This is the rotor shaft of a 2.2 Nm servo motor with 10 Nm peaks, 5,000 a year. Positions run rearward from the mounting face. In front of it the shaft end is 19 k6 x 40, with a 6 x 6 x 32 key and an M6 thread 16 deep; a belt pulls 400 N at its middle, with 100 N axially. A seal for a 25 mm track sits from 5 to 12. The front bearing, bore 25, lies from 17 to 29 and locates the rotor. Behind it a loose ring, bore 30 and 6 thick, must stay within 1 mm. Rotor cores of 25 H6 bore, with a 2 mm plate at each end, fill 78 to 132 and are clocked by a 4 mm key. The rear bearing, bore 17, lies from 175 to 187. A feedback hub, bore 12, keyed and in line with the cores, sits from 194 to 215 under an M10 x 0.75 nut.

Everything has to slide on from one end or the other, so the diameters fall both ways from a 32 mm collar. The first plate and the cores come from the rear, on a 25.03 mm seat, and stop against it. The loose ring passes over a 29 mm shoulder and meets the collar 1 mm behind its place. The front bearing slips over the seal track, ground to 24.95, up to its own 25.01 seat, and a circlip holds it against the shoulder.

I turn it from C45 bar, because that steel lets me harden the seal track by induction, and grind track and seats between centres. Relief grooves let the wheel run out. The one behind the shaft end leaves 18.6 mm: 400 N × 20 mm / 632 mm³ = 13 MPa in bending, with 8 MPa of shear at 10 Nm, so strength is no issue. The three keyseats lie in one line, which clocks the feedback to the rotor and needs one milling set-up.

CAD program (OpenSCAD, mm):

```openscad
// Shaft.

$fn = 96;

LEAD_IN = 0.5;
SLIP = 0.04;
PITCH = [[3, 0.5], [4, 0.7], [5, 0.8], [6, 1]];
RETAINER_T = 6;
FRONT_BEARING = [25, 47, 12, 6.4];  // 6005
FRONT_BEARING_Y = 17;
REAR_BEARING = [17, 40, 12, 6.7];  // 6203
REAR_BEARING_Y = 175;
RETAINER_Y = FRONT_BEARING_Y + FRONT_BEARING[2];
SPRING_Y = REAR_BEARING_Y + REAR_BEARING[2];
FRONT_CLIP = [23.9, 1.3, 1.2, 29.9];
REAR_CLIP = [16.2, 1.1, 1, 20.8];
SHEET = 0.5;
SHEETS = 100;
STACK_Y = 80;
STACK = SHEET * SHEETS;
CORE_BORE = 25;
CORE_GRIP = 0.03;
BALANCE_T = 2;
SHAFT_END_D = 19;
SHAFT_END = 40;
END_THREAD = 6;
END_THREAD_DEPTH = 16;
END_SINK = 8;
K_FIT = 0.01;  // k6, on the shaft end and under the bearings
// the shoulder at the flange face and the seal's track, 25 h9: the bearing slips over it
TRACK_D = 24.95;
TRACK_LEAD = 1.5;
SHOULDER_D = 29;
COLLAR_D = 32;
COLLAR_GAP = 1;
REAR_SHOULDER_D = 22;
RELIEF = 0.2;
RELIEF_W = 1.5;
CORE_RELIEF_W = 1;
TAIL_CENTRE = 4;
HUB_Y = 194;
HUB_LENGTH = 21;
HUB_BORE = 12;
TAIL_THREAD = 10;
TAIL_RELIEF_D = 8.8;
TAIL_RELIEF_W = 2;
TAIL_Y = 222;
// keyways: width, length, middle z, height of the floor above the axis
END_KEY = [6, 32, -SHAFT_END / 2, 6];
CORE_KEY = [4, 45, STACK_Y + STACK / 2, 10];
HUB_KEY = [4, 12, 203, 3.5];

// The half section of a round piece, from [diameter, z] corners.
module half_section(points) {
    polygon([for (p = points) [p[0] / 2, p[1]]]);
}

// The half section of a ring.
module ring_section(bore, outside, z0, z1) {
    translate([bore / 2, z0])
        square([(outside - bore) / 2, z1 - z0]);
}

// How deep the tap drill goes at its full diameter.
function drill_depth(thread, depth) = depth + 2 * lookup(thread, PITCH);

// A blind tapped hole from z = 0 down, with its drill's run-out and point.
module tapped_hole(thread, depth) {
    core = thread - lookup(thread, PITCH);
    end = drill_depth(thread, depth);
    rotate_extrude()
        half_section([
            [0, 0], [thread, 0], [thread, -depth], [core, -depth],
            [core, -end], [0, -end - core / 2 * tan(20)]
        ]);
}

CORE_Y = STACK_Y - BALANCE_T;
CORE_LENGTH = STACK + 2 * BALANCE_T;
FRONT_JOURNAL = FRONT_BEARING[0] + K_FIT;
REAR_JOURNAL = REAR_BEARING[0] + K_FIT;
COLLAR_Y = RETAINER_Y + RETAINER_T + COLLAR_GAP;  // the collar keeps the retainer at its bearing, and backs it while its screws start

// diameter, start z, end z and, for a long cone, the length of its lead-in
// Long cones lead the seal's lip on to its track, and the bearing on to its seat.
SHAFT_STEPS = [
    [SHAFT_END_D + K_FIT, -SHAFT_END, 0],
    [TRACK_D, 0, FRONT_BEARING_Y, TRACK_LEAD],
    [FRONT_JOURNAL, FRONT_BEARING_Y, RETAINER_Y, LEAD_IN],
    [SHOULDER_D, RETAINER_Y, COLLAR_Y],
    [COLLAR_D, COLLAR_Y, CORE_Y],
    [CORE_BORE + CORE_GRIP, CORE_Y, CORE_Y + CORE_LENGTH],
    [REAR_SHOULDER_D, CORE_Y + CORE_LENGTH, REAR_BEARING_Y],
    [REAR_JOURNAL, REAR_BEARING_Y, HUB_Y],
    [HUB_BORE - SLIP / 2, HUB_Y, HUB_Y + HUB_LENGTH - TAIL_RELIEF_W],
    [TAIL_THREAD, HUB_Y + HUB_LENGTH - TAIL_RELIEF_W, TAIL_Y]
];

// diameter, start z, width
SHAFT_GROOVES = [
    [FRONT_CLIP[0], FRONT_BEARING_Y - FRONT_CLIP[1], FRONT_CLIP[1]],
    [REAR_CLIP[0], SPRING_Y, REAR_CLIP[1]],
    for (k = [0, 2])
        [round(SHAFT_STEPS[k][0]) - 2 * RELIEF, SHAFT_STEPS[k][2] - RELIEF_W, RELIEF_W],
    [CORE_BORE - 2 * RELIEF, CORE_Y, CORE_RELIEF_W],
    for (k = [7, 8])
        [round(SHAFT_STEPS[k][0]) - 2 * RELIEF, SHAFT_STEPS[k][1], RELIEF_W],
    [TAIL_RELIEF_D, SHAFT_STEPS[9][1], TAIL_RELIEF_W]
];
SHAFT_KEYS = [END_KEY, CORE_KEY, HUB_KEY];

// The lead-in at the edge between a step and its smaller neighbour.
function edge_size(d, other) =
    d - other > 5.5 ? LEAD_IN : min(0.3, (d - other) / 2);

// The [diameter, z] corners of a stepped shaft, with a lead-in at every outer edge.
function stepped_profile(steps) = [
    for (k = [0 : len(steps) - 1])
        let (
            d = steps[k][0],
            z0 = steps[k][1],
            z1 = steps[k][2],
            before = k > 0 ? steps[k - 1][0] : 0,
            after = k < len(steps) - 1 ? steps[k + 1][0] : 0,
            rise = edge_size(d, before),
            fall = edge_size(d, after),
            run = len(steps[k]) > 3 ? steps[k][3] : rise
        )
        each concat(
            d > before ? [[d - 2 * rise, z0], [d, z0 + run]] : [[d, z0]],
            d > after ? [[d, z1 - fall], [d - 2 * fall, z1]] : [[d, z1]]
        )
];

// A round-ended keyway along z, cut from its floor towards +y.
module keyway(width, length, z, floor_y) {
    translate([0, floor_y, z])
        rotate([-90, 0, 0])
            linear_extrude(width)
                hull()
                    for (side = [-1, 1])
                        translate([0, side * (length - width) / 2])
                            circle(d = width);
}

module shaft() {
    difference() {
        rotate_extrude()
            difference() {
                half_section(concat(
                    [[0, END_SINK / 2 / tan(30) - SHAFT_END], [END_SINK, -SHAFT_END]],
                    stepped_profile(SHAFT_STEPS),
                    [[TAIL_CENTRE, TAIL_Y], [0, TAIL_Y - TAIL_CENTRE / 2 / tan(30)]]
                ));
                for (g = SHAFT_GROOVES)
                    ring_section(g[0], 2 * COLLAR_D, g[1], g[1] + g[2]);
            }
        translate([0, 0, -SHAFT_END])
            rotate([180, 0, 0])
                tapped_hole(END_THREAD, END_THREAD_DEPTH);
        for (key = SHAFT_KEYS)
            keyway(key[0], key[1], key[2], key[3]);
    }
}

shaft();
```
